- A racing quadcopter's motor wires run along the top of each arm. This part shields them from grass and broken blades, and the insulation must stay visible for inspection.
- Positions count from the craft's centre along the arm; heights from the arm's flat top, which is 9 mm wide.
- Three wires, 1.7 mm in diameter, lie side by side at 1.8 mm pitch.
- Inward of 41 mm the wires rise over a screw and must be free. A sleeve on them starts at 83 mm.
- The canopy's edge is at 43.5 mm, and the wires must be covered up to it. Its opening is 5.8 mm high. It is 11 mm wide at 2 mm height, 9.9 mm at 3.4 mm and 8.9 mm at 4.6 mm.
- It carries no flight load, only knocks, at -10 to 40 °C.
- 12,000 a year.

The section is the same from end to end, so I extrude it in clear polycarbonate, which takes knocks and shows the wires, and saw it to length.

The row of wires is 5.3 mm wide and 1.7 mm high. A 0.8 mm wall inside a 9 x 4.6 mm outline leaves 7.4 x 3 mm, enough to thread them through. The base is flat over 7 mm, which gives tape a good face.

The upper corners are cut back, so the flat top is only about 6 mm wide. A square top of 9 mm would touch the canopy, whose opening is 8.9 mm there.

At 38 mm long it runs from 41 to 79 mm: its inner end is hidden under the canopy, and 4 mm stay free before the sleeve.

The model, in CadQuery:

```python
"""Wire tube. x runs outward along the arm from the tube's inner end, which lies 41 mm from the craft's centre; z counts from the arm's top."""

import cadquery as cq

TUBE_L = 38
TUBE_WALL = 0.8
TUBE_SECTION = [(4.5, 0), (4.5, 3.4), (3.5, 4.6), (-3.5, 4.6), (-4.5, 3.4), (-4.5, 0)]


tube = (
    cq.Workplane("YZ")
    .polyline(TUBE_SECTION)
    .close()
    .extrude(TUBE_L)
    .edges("|X")
    .fillet(1)  # the tube's outside corners get 1 mm
    .faces("|X")
    .shell(-TUBE_WALL)
)

result = tube
```
